- Holds a pool robot's lid shut; opened with the fingers of one hand.
- Datum: pivot axis, along y; x rearward, z up.
- Lid: saddles at y = ±62, 2.8 mm thick, with slots 4.3 mm wide, open below and closed at z = -2.25 by pads on the lid's inner shell. A notch 119.2 mm wide ends at x = -4.6. The lid's front edge is at x = -14; its surface, carried on forward across the notch, rises in the middle from z = 5.6 at x = -27 to 10.7 at x = -7.
- Springs: at x = 11, y = ±55, pushing up 5.6 N each at z = -1.45. Stops on the lid lie over them at z = 1.45.
- Deck below: 2.4 mm thick, underside at z = -16.9. Two slots, x = -7.5 to 1, y = 42.4 to 51 on each side.
- Swing available: 12°.
- The lid may be pulled up with 20 N while shut.
- 40,000 a year, in chlorinated water.

Everything goes into one acetal moulding, with 4 mm pins that turn in the saddles: finger plate, two hooks and two spring tails. Acetal slides and springs well, and needs no grease.

Each hook drops through a slot and its barb catches 2.0 mm of the deck behind the slot, with 0.2 mm of play below. Lifting the finger plate swings the hooks forward. At 12° a barb has moved about 3.6 mm, so it clears. Its sloped underside lets the lid snap shut by itself.

A pull on the lid acts at most 3 mm behind the pivot: 20 x 3 = 60 N mm toward opening. The springs hold 2 x 5.6 x 11 = 123 N mm against it, so the lid stays shut.

The finger plate is 118 mm wide, room for four fingers. It is flat and the lid is arched, so it lies about 2 mm below the surface in the middle and up to about 1 mm above it at the ends. The tails are 2.9 mm thick, so they meet the lid's stops at rest.

CAD program (CadQuery, mm):

```python
"""Latch, drawn where it sits in the robot: its pivot axis is at x = 77, z = 218.5."""

import math
import cadquery as cq

WALL = 2.4  # shells and covers


def tan(angle):
    return math.tan(math.radians(angle))


DECK_Z = 204
LATCH_HALF = 59
LATCH_FROM = 50
LATCH_TO = 70
LATCH_PIVOT = (77, 218.5)
HOOK_Y, LATCH_SPRING, SADDLE_Y = (43, 50), (88, 55), 62
LATCH_WALL, LATCH_BARB = 2.9, DECK_Z - WALL - 0.2


def latch_top(inset=0.0):
    return (
        cq.Workplane("XZ")
        .polyline([(LATCH_FROM - 10, 218.5 - inset), (LATCH_TO + 10, 230.5 - inset), (LATCH_TO + 10, 190), (LATCH_FROM - 10, 190)])
        .close()
        .extrude(80, both=True)
    )


(px, pz), (y0, y1), barb = LATCH_PIVOT, HOOK_Y, LATCH_BARB
under, over, tail = pz - LATCH_WALL / 2, pz + LATCH_WALL / 2, LATCH_SPRING[0] + 4

blank = (
    cq.Workplane("XY", origin=((LATCH_FROM + LATCH_TO) / 2, 0, 205))
    .rect(LATCH_TO - LATCH_FROM, 2 * LATCH_HALF)
    .extrude(35)
    .edges("|Z")
    .fillet(4)
)
top = latch_top().cut(latch_top(LATCH_WALL)).intersect(blank)

riser = (
    cq.Workplane("XZ", origin=(0, 55, 0))
    .polyline([(67, under), (LATCH_TO + 0.3, under), (LATCH_TO + 0.1, 230), (66.5, 230)])
    .close()
    .extrude(55 - y0)
    .intersect(latch_top(1.4))
)
plate = (
    cq.Workplane("XY", origin=(0, 0, under))
    .polyline([(67, y0), (px + 0.5, y0), (px + 0.5, y1 + 1), (tail, y1 + 1), (tail, LATCH_HALF), (73, LATCH_HALF), (LATCH_TO + 0.3, 55), (67, 55)])
    .close()
    .extrude(over - under)
)

# The hook's flanks narrow by 3 degrees toward the barb
narrowing = (pz - (barb - 5)) * tan(3)
flanks = (
    cq.Workplane("YZ", origin=(px - 5, 0, 0))
    .polyline([(y0 - 0.8, pz), (y1 + 0.8, pz), (y1 + 0.8 - narrowing, barb - 5), (y0 - 0.8 + narrowing, barb - 5)])
    .close()
    .extrude(10)
)
hook = (
    cq.Workplane("XZ", origin=(0, y1 + 1, 0))
    .polyline([(px - 2.3, pz), (px + 0.5, pz), (px + 0.8, barb), (px + 3, barb), (px + 3, barb - 0.8), (px - 0.4, barb - 4.4), (px - 2, barb - 4.4)])
    .close()
    .extrude(y1 - y0 + 2)
    .intersect(flanks)
)
pivot = cq.Workplane("XZ", origin=(px, SADDLE_Y + 2, pz)).circle(4 / 2).extrude(SADDLE_Y + 2 - (LATCH_HALF - 3))

side = riser.union(plate).union(hook).union(pivot)
result = top.union(side).union(side.mirror("XZ"))
```
